This is the middle of a servo motor's frame, between two end shields 72 mm apart. Datum: shaft axis and front joint face, seen from the front, y up.

- Stator: 75.09 mm across, shrunk in from the front, 15 to 57 mm back; it must not turn under 7.1 N m.
- Shield spigots with O-rings: 74.95 mm in front, 73.95 mm behind, each 4.5 mm long.
- M4 screws at (-35.5, 21) and its three quarter turns, reaching in 10.5 mm from the front and 8 mm from behind.
- M3 screw tips just enter the rear at the mirrored places.
- Dowels, 2.5 x 6, half sunk: front (16, -37), rear (-16, -37).
- M5 mounting screws with 8.5 mm heads on a 90 mm circle, at 45°, reached from behind.
- Power socket on top, 62.5 mm back: skirt 13 x 7.1 mm, gasket round it 17.8 x 13.5 mm outside, M2 screws at x = ±11.2, 1.8 mm peg at x = -11.2, 56.5 mm back.
- Earth: the 200 V motor's earth lead ends on the rear shield, so the housing needs bare metal against it.
- Outside within 80 mm square; IP67; 105 °C; 50,000 a year.

The outline is the same along the whole length, so the housing is an extrusion in 6063-T6, sawn, anodised, then faced, bored and tapped. Anodising insulates, so it comes first: the bare rear face earths the housing through the rear shield. It needs no draft, which leaves 2.5 mm of wall on the flats round a 75 mm bore.

Each corner is scooped to 25.5 mm from the middle with R8.5. The hollow stays 5.4 mm from the mounting screw's axis, enough for a head of 4.25 mm radius and its key. The wall there is 2.1 mm.

Eight 3.3 mm ports run through the section. Four are tapped M4, 13 mm deep, from both ends; the other four give the M3 tips room.

The bore steps from 75 to 74 mm at 57 mm, and this shoulder stops the stator. Of the 0.09 mm shrink, about 0.07 mm goes at 105 °C if the core is equally warm, so the joint also wants retaining compound.

The window is 13.4 x 7.5 mm, 0.2 mm clear of the skirt all round. The M2 and peg holes beside it are blind, so they can't leak.

The model, in CadQuery:

```python
"""Housing."""

import math
import cadquery as cq

SQUARE = 80
SCOOP, SCOOP_R, RIDGE_R = 25.5, 8.5, 3.5  # the hollow at each corner that lets a key reach the mounting bolts
PORT = (35.5, 21)  # screw ports, in a pinwheel round the axis
PORT_D, PORT_THREAD = 3.3, 13  # M4 core size and depth of thread
DOWEL_AT, DOWEL_D, DOWEL_L = (16, -37), 2.5, 6
LEAD_IN = 0.4  # chamfer of seats and spigots
DOWEL_FIT = 0.02
FLANGE_T = 8
COLLAR_T = 2
HOUSING_L = 72
STATOR_BORE = 75
REAR_BORE = 74
WINDOW = (13.4, 7.5)  # for the motor leads
WINDOW_R = 2.5
HOUSING_Z = -FLANGE_T - COLLAR_T
POWER_Z = -72.5
STACK_Z = -25
LAMINATION_T = 0.35
LAMINATIONS = 120
STACK = LAMINATIONS * LAMINATION_T
BASE_SCREW = 11.2
SKIRT_PLAY = 0.4
BASE_PEG_AT, BASE_PEG_D, BASE_PEG_L = (-11.2, -6), 1.8, 1.5  # it lets the receptacle onto the housing one way only
BASE_THREAD, BASE_DRILLED = 3, 3.6  # M2, blind, since the screws stand outside the gasket
STACK_END = STACK_Z - STACK


def pinwheel(x, y):
    """A place and its three like, a quarter turn apart."""
    return [(x, y), (-y, x), (-x, -y), (y, -x)]


def lean(height, angle):
    return height * math.tan(math.radians(angle))


def turned(corners):
    """Half a section (radius, z), revolved."""
    return cq.Workplane("XZ").polyline(corners).close().revolve(360, (0, 0), (0, 1))


def drilled(d, depth, core=None, beyond=0):
    """A blind hole down from z = 0 with the drill's point; a tapped one runs on at its core size."""
    core = core or d
    steps = [(d / 2, -depth), (core / 2, -depth)] if beyond else []
    return turned([(0, 0), (d / 2, 0), *steps, (core / 2, -depth - beyond), (0, -depth - beyond - lean(core / 2, 20))]).val()


def drill(body, plane, places, tool):
    """The body with the tool's hole at each place (x, y) on the plane."""
    return (
        body.copyWorkplane(cq.Workplane(plane))
        .pushPoints(places)
        .cutEach(lambda loc: tool.moved(loc), True)
    )


FRONT_SCREWS = pinwheel(-PORT[0], PORT[1])  # the M4 ports, seen from the front; REAR_SCREWS are the same ports seen from behind, or the M3 tips' ports seen from the front
REAR_SCREWS = pinwheel(*PORT)
STATOR_STOP = STACK_END - HOUSING_Z
HOUSING_BORE = [
    (STATOR_BORE / 2 + LEAD_IN, 0), (STATOR_BORE / 2, -2 * LEAD_IN), (STATOR_BORE / 2, STATOR_STOP), (REAR_BORE / 2, STATOR_STOP),
    (REAR_BORE / 2, -HOUSING_L + 2 * LEAD_IN), (REAR_BORE / 2 + LEAD_IN, -HOUSING_L),
]
HOUSING_TOP = cq.Plane((0, SQUARE / 2, POWER_Z - HOUSING_Z), (1, 0, 0), (0, 1, 0))
HOUSING_END = cq.Plane((0, 0, -HOUSING_L), (-1, 0, 0), (0, 0, -1))

# a cross, rounded in its hollows and on its ridges
housing = (
    cq.Workplane("XY")
    .rect(SQUARE, 2 * SCOOP)
    .extrude(-HOUSING_L)
    .union(cq.Workplane("XY").rect(2 * SCOOP, SQUARE).extrude(-HOUSING_L))
)
hollows = cq.selectors.BoxSelector((-SCOOP - 1, -SCOOP - 1, -HOUSING_L), (SCOOP + 1, SCOOP + 1, 0))
housing = housing.edges(hollows).fillet(SCOOP_R)
housing = housing.faces("<X or >X or <Y or >Y").edges("|Z").fillet(RIDGE_R)

housing = housing.copyWorkplane(cq.Workplane("XY")).pushPoints(FRONT_SCREWS + REAR_SCREWS).hole(PORT_D)
housing = housing.cut(turned([(0, 0), *HOUSING_BORE, (0, -HOUSING_L)]))

for end, screws in ((cq.Plane.XY(), FRONT_SCREWS), (HOUSING_END, REAR_SCREWS)):
    housing = housing.copyWorkplane(cq.Workplane(end)).pushPoints(screws).hole(4, PORT_THREAD)
    housing = drill(housing, end, [DOWEL_AT], drilled(DOWEL_D - DOWEL_FIT, DOWEL_L / 2 + 0.5))

housing = housing.cut(cq.Workplane(HOUSING_TOP).rect(*WINDOW).extrude(-8).edges("|Y").fillet(WINDOW_R))
housing = drill(
    housing, HOUSING_TOP, [(-BASE_SCREW, 0), (BASE_SCREW, 0)], drilled(2, BASE_THREAD, 1.6, BASE_DRILLED - BASE_THREAD)
)
housing = drill(housing, HOUSING_TOP, [BASE_PEG_AT], drilled(BASE_PEG_D + SKIRT_PLAY, BASE_PEG_L + 0.5))

result = housing
```
